- The post between a tripod and the curved tube that carries a sphere of rings. It is in full view and meant to be looked at.
- Datum: the top of the tripod's plate, on the post's axis.
- Below: the plate is 6 mm thick with an 8.2 mm hole. A 0.5 mm washer and an M8 nut, 6.8 mm high, go on from underneath. The post must be held with an ordinary spanner meanwhile.
- Above: a 12 mm steel tube lies across the post, its underside at 70 mm. A 4 mm pin comes down through the tube and ends 6 mm below that underside.
- Loads: 50 N sideways at 245 mm height, or 100 N downward 70 mm off the axis.
- Dry rooms; 200 a year.

This is a round, ornamental post with a bending load, so it is turned in one piece from S355 bar, stud included.

- **Neck:** the vase outline narrows to 10 mm just below the top. The sideways load gives 50 N × 188 mm = 9.4 N·m there, or 96 MPa.
- **Foot:** 29 mm across, to stand broadly on the plate. Two flats 24 mm apart take a spanner.
- **Stud:** M8, 16 mm long. Plate, washer and nut use 13.3 mm. The thread stops 3 mm short of the foot, inside the plate.
- **Top:** a milled saddle, 2 mm deep and 6.05 mm in radius, cradles the tube, with 0.05 mm for braze at its middle. The collar round it is 14 mm across.
- **Pin hole:** 4.1 mm, ending 7 mm below the tube, so the pin does not bottom.

The model, in CadQuery:

```python
"""Stem."""

import cadquery as cq

JOINT_GAP = 0.1  # for braze and solder
TUBE_D = 12
STEM_H = 70
SADDLE = 2  # the tube is brazed into a saddle of this depth
STEM_OUTLINE = {
    "seat": (14.5, 0, 0), "foot": (14.5, 9.5, 2.5), "cove": (9.5, 13, 1.8), "bead": (14.5, 16.5, 1.2), "waist": (8, 21, 1.8),
    "bulb": (15.5, 31, 12), "shoulder": (5, 52, 20), "neck": (5, 64, 5), "collar": (7, 67.5, 1), "top": (7, STEM_H + SADDLE, 0),
}
FLATS_AF, FLATS_Z, FLATS_H, FLATS_TURN = 24, 1.5, 10, 45  # a 24 mm spanner holds the foot while the nut is tightened
PIN_D = 4
PIN_HOLE_L = 7
STUD_D = 8
STUD_L = 16
STUD_CHAMFER = 0.8
PIN_HOLE, SADDLE_R = PIN_D + JOINT_GAP, (TUBE_D + JOINT_GAP) / 2


def half_section(corners):
    """Section of a turned piece, from (radius, height, corner radius) rows."""
    points = [c[:2] for c in corners]
    section = cq.Sketch().polygon([*points, points[0]])
    for x, y, r in corners:
        if r > 0:
            section = section.vertices(cq.selectors.NearestToPointSelector((x, y, 0))).fillet(r).reset()
    return section


top, stud_r = STEM_H + SADDLE, STUD_D / 2
stud = [(0, -STUD_L, 0), (stud_r - STUD_CHAMFER, -STUD_L, 0), (stud_r, STUD_CHAMFER - STUD_L, 0), (stud_r, 0, 0)]
stem = (
    cq.Workplane("XZ")
    .placeSketch(half_section([*stud, *STEM_OUTLINE.values(), (0, top, 0)]))
    .revolve(360, (0, 0, 0), (0, 1, 0))
)
flats = (
    cq.Workplane("XY", origin=(0, 0, FLATS_Z))
    .transformed(rotate=(0, 0, FLATS_TURN))
    .pushPoints([(-FLATS_AF, 0), (FLATS_AF, 0)])
    .rect(FLATS_AF, 2 * FLATS_AF)
    .extrude(FLATS_H)
)
saddle = cq.Workplane("YZ", origin=(0, 0, STEM_H + TUBE_D / 2)).circle(SADDLE_R).extrude(TUBE_D, both=True)
pin_hole = cq.Workplane("XY", origin=(0, 0, top)).circle(PIN_HOLE / 2).extrude(-(SADDLE + PIN_HOLE_L))

result = stem.cut(flats).cut(saddle).cut(pin_hole)
```
